A mower engine's vertical crankshaft drives a generator through a V-belt of section A, 13 x 8 mm, and this pulley sits on the crankshaft. The shaft is 25.4 mm in diameter with a 6.35 mm key that reaches 15.3 mm from the axis. Measured down from the shaft's shoulder, the belt's middle runs at 20 mm, and the cutter's hub, 45 mm across, begins at 30 mm. One central bolt draws the hub up towards the shoulder. The engine runs at 2,950 rpm. The generator needs at least 4,000 rpm, has a pulley of 71 mm pitch diameter and takes 5.6 N·m at the crankshaft. Dust and clippings are present. Build rate: 500 a year.

The generator's speed sets the diameter: 71 × 4,000 / 2,950 = 96 mm at least. A pitch diameter of 100 mm gives 4,150 rpm. The rim is 106.6 mm across, with one 34° groove 11 mm deep, so the 8 mm belt wedges on its flanks and never touches the floor.

The pulley is also a spacer in the clamped stack. Its hub is exactly 30 mm long, so the central bolt presses the cutter's hub, the pulley and the shoulder together, and the pulley needs no screw of its own. The 20 mm wide rim sits at the lower end, which puts the groove's middle 20 mm below the shoulder. Above it the hub narrows to 45 mm, the same as the hub below, and leaves 6.9 mm of wall behind the keyway.

It is turned from free-cutting bar, broached and zinc plated. A bore and a keyway of exactly the shaft's 25.4 mm and the key's 6.35 mm would leave no play to slide it on, and some 0.01 mm of zinc on each face would make them 0.02 mm too tight. So they measure 25.42 to 25.44 mm and 6.38 to 6.42 mm after plating, and are cut 0.02 mm wider before it.

The model, in FreeCAD:

```python
"""Engine pulley. Z points up from its lower end, and the shaft's shoulder is at z = 30; SHOULDER_Z and BELT_Z are heights above the ground."""

import math
import FreeCAD as App
import Part
from FreeCAD import Vector

CRANKSHAFT_D = 25.4
CRANKSHAFT_KEY = 6.35
BORE_PLAY = 0.03  # the bore measures 25.42 to 25.44 after plating
KEY_PLAY = 0.05  # and the keyway 6.38 to 6.42
SHOULDER_Z = 229
CRANKSHAFT_WAY = 15.6  # floor of the hubs' keyway, from the axis
BELT_Z = 209
BELT_W = 13
BELT_TOP = 3.3
PULLEY_D = 100
PULLEY_W = 20
PULLEY_HUB = 45
GROOVE_H = 11
GROOVE_FLANK = math.tan(math.radians(34 / 2))  # ISO 4183, section A, to 118 across
PULLEY_Z = BELT_Z - PULLEY_W / 2


def half(points):
    """Half the section (radius, z) of a round piece."""
    corners = [Vector(r, 0, z) for r, z in points]
    return Part.Face(Part.makePolygon(corners + corners[:1]))


def keyway(width, to, height):
    return Part.makeBox(width, to, height, Vector(-width / 2, 0, 0))


def pulley_section(d, bore, top):
    """One groove for an A belt."""
    rim, mid, flank = d / 2 + BELT_TOP, PULLEY_W / 2, GROOVE_FLANK
    groove = [(rim, mid - BELT_W / 2), (rim - GROOVE_H, mid - BELT_W / 2 + GROOVE_H * flank), (rim - GROOVE_H, mid + BELT_W / 2 - GROOVE_H * flank), (rim, mid + BELT_W / 2)]
    hub = [(PULLEY_HUB / 2, PULLEY_W), (PULLEY_HUB / 2, top - 0.5), (PULLEY_HUB / 2 - 0.5, top)]
    return [(bore / 2 + 0.5, 0), (rim - 0.5, 0), (rim, 0.5), *groove, (rim, PULLEY_W - 0.5), (rim - 0.5, PULLEY_W), *hub, (bore / 2 + 0.5, top), (bore / 2, top - 0.5), (bore / 2, 0.5)]


section = pulley_section(PULLEY_D, CRANKSHAFT_D + BORE_PLAY, SHOULDER_Z - PULLEY_Z)
width = CRANKSHAFT_KEY + KEY_PLAY
to = CRANKSHAFT_WAY

part = half(section).revolve(Vector(0, 0, 0), Vector(0, 0, 1), 360)
part = part.cut(keyway(width, to, max(p[1] for p in section)))

result = part
Part.show(result)
```
